- This piece straddles a servo joint of a small robot arm and carries the next link.
- Datum: the joint's axis, and the face of the servo's horn on it.
- Drive side: horn with four M3 threads on a 14 mm circle; the head of its centre screw is 5.6 mm across.
- Idle side: a nut body ends 51.7 mm from the horn's face. An 8 mm ball bearing stands on it, with its 9.5 mm flange starting at 54.8 mm. The bearing is fitted last, from outside.
- Next link: a flat face square to the arm, 52 mm from the axis, with M3 holes on a 14 mm circle. Screw ends may stand 4 mm into the U.
- The servo's bracket sweeps a radius of 42.9 mm about the axis.
- Load: 1.96 N m through the horn, the servo's stall torque; 35 N sideways knocks on each side.
- 30,000 a year, used indoors.

Both sides of the joint must be reached from one flat face, so I fold a U from a 25 mm strap. It is stamped from 2 mm 5052-H32, and both legs fold at one station to keep their holes in line.

The inside width is 52 mm. The U slides over the 51.7 mm stack with 0.3 mm left, before the bearing goes in. The idle leg then ends 0.8 mm short of the bearing's flange, so only the horn places the U along the axis. Both legs have an 8.1 mm centre hole: it is a slip fit on the bearing and also clears the centre screw's head, so the piece has no handed side.

With the web's back at 52 mm, screw ends reach in to 46 mm and clear the 42.9 mm sweep. The horn's torque twists the web. At its outer screw hole that gives 3 × 1960/(21.8 × 2²) = 67 MPa in shear, which the sheet bears. The leg ends are rounded about the axis.

The model, in build123d:

```python
"""Long U bracket. The web's back on z = 0, the joint's axis along x."""

from build123d import *

SHEET = 2
BEND_R = 2  # inside radius, the least that the alloy bears
SCREW_HOLE = 3.2
PATTERN_D = 14  # the servo horn pattern: four M3 on this circle round a centre hole
PATTERN_BORE = 8
STRAP_W = 25
U_W = 56
U_REACH = 52  # from the web's back to the joint's axis
U_LEG_HOLES = (19, 35.5)  # from the axis
U_WEB_HOLE = 18.6
U_SEAT = 8.1  # either leg slides on an F693ZZ bearing: the horn alone places the U along its axis, and the idle leg ends 0.8 short of the bearing's flange


def horn_pattern(bore=PATTERN_BORE, mode=Mode.ADD):
    """Into the open sketch, at its present places: a centre hole and four screw holes."""
    Circle(bore / 2, mode=mode)
    with PolarLocations(PATTERN_D / 2, 4):
        Circle(SCREW_HOLE / 2, mode=mode)


def bent_section(plane, corners, t=SHEET, r=BEND_R):
    """The section of a bent sheet whose outside runs anticlockwise through the corners."""
    points = [Vector(*c) for c in corners]
    inward = [Vector(a.Y - b.Y, b.X - a.X).normalized() * t for a, b in zip(points, points[1:])]
    inside = [p + sum(inward[max(k - 1, 0):k + 1], Vector()) for k, p in enumerate(points)]
    with BuildSketch(plane) as section:
        with BuildLine():
            FilletPolyline(*points, radius=r + t)
            FilletPolyline(*inside, radius=r)
            Line(points[0], inside[0])
            Line(points[-1], inside[-1])
        make_face()
    return section.sketch


top = U_REACH + STRAP_W / 2
with BuildPart() as u:
    extrude(bent_section(Plane.XZ, [(-U_W / 2, top), (-U_W / 2, 0), (U_W / 2, 0), (U_W / 2, top)]), amount=STRAP_W / 2, both=True)
    with BuildSketch(Plane.YZ):
        Rectangle(STRAP_W, U_REACH, align=(Align.CENTER, Align.MIN))
        with Locations((0, U_REACH)):
            Circle(STRAP_W / 2)
    extrude(amount=U_W / 2, both=True, mode=Mode.INTERSECT)
    with BuildSketch(Plane.YZ):
        with Locations((0, U_REACH)):
            horn_pattern(U_SEAT)
        with Locations(*[(0, U_REACH - s) for s in U_LEG_HOLES]):
            Circle(SCREW_HOLE / 2)
    extrude(amount=U_W / 2, both=True, mode=Mode.SUBTRACT)
    with BuildSketch():
        horn_pattern()
        with GridLocations(2 * U_WEB_HOLE, 0, 2, 1):
            Circle(SCREW_HOLE / 2)
    extrude(amount=SHEET, mode=Mode.SUBTRACT)

result = u.part
```
